We need the lower right-hand member of a floor-standing cooking machine's welded frame. It runs from front to rear between two cross members whose facing sides are 602.8 mm apart. Both are 40 mm high, and our part must finish level with them above and below, because a floor sheet lies on top.

Measure from the front member's rear face. A column post stands on the part 84 mm along and may bring 1,000 N down. A removable side cover closes against the outer face. Two M4 screws hold it there, at 264 and 444 mm, on the face's centre line. Its 10 mm foam seal presses on the same face, from 5 to 15 mm above that line, so that strip must be flat.

The kitchen is wet and salty. 200 a year.

The part is a straight beam with one good flat face, so I saw it from 40 x 40 x 2 mm square tube in 304 stainless. It is 602.8 mm long and welds between the two members without any fitting.

With 1,000 N at 84 mm, the bending moment is 1,000 x 84 x 519/603 = 72 N m. The section modulus is about 3,600 mm³, so the stress is 20 MPa. The wall could be thinner for strength, but 2 mm welds easily.

A 2 mm wall is too thin for a lasting M4 thread. I drill two 6 mm holes for rivet nuts, at 264 and 444 mm, through the outer wall only, so the tube stays closed toward the machine's inside. They lie on the centre line, below the foam, so a leaking screw stays outside the seal. The tube's 3 mm corners leave 34 mm of flat, which takes the whole seal.

CAD program (CadQuery, mm):

```python
"""Cover rail, behind the side cover's lower edge; it takes two of the cover's rivet nuts.

Drawn along z, which points to the rear from the front member's rear face at z = 0; the outer face is on +x.
start and RAIL_HOLES_Y are measured from the machine's front."""

import cadquery as cq

SKIN = 1.21
RIVET_NUT = (6, 11)  # M4: hole, length
DEPTH = 710
TUBE, TUBE_WALL, TUBE_R, FRAME_Y = 40, 2, 3, 26  # welded frame
REAR_IN = DEPTH - SKIN
RAIL_HOLES_Y = (330, 510)

CROSS_L = REAR_IN - FRAME_Y - 2 * TUBE
start = FRAME_Y + TUBE
length = CROSS_L


def rounded_bar(w, r):
    return cq.Workplane("XY").rect(w, w).extrude(length).edges("|Z").fillet(r)


rivet_nut_holes = (
    cq.Workplane("YZ")
    .pushPoints([(0, y - start) for y in RAIL_HOLES_Y])
    .circle(RIVET_NUT[0] / 2)
    .extrude(TUBE)
)

result = (
    rounded_bar(TUBE, TUBE_R)
    .cut(rounded_bar(TUBE - 2 * TUBE_WALL, TUBE_R - TUBE_WALL))
    .cut(rivet_nut_holes)
)
```
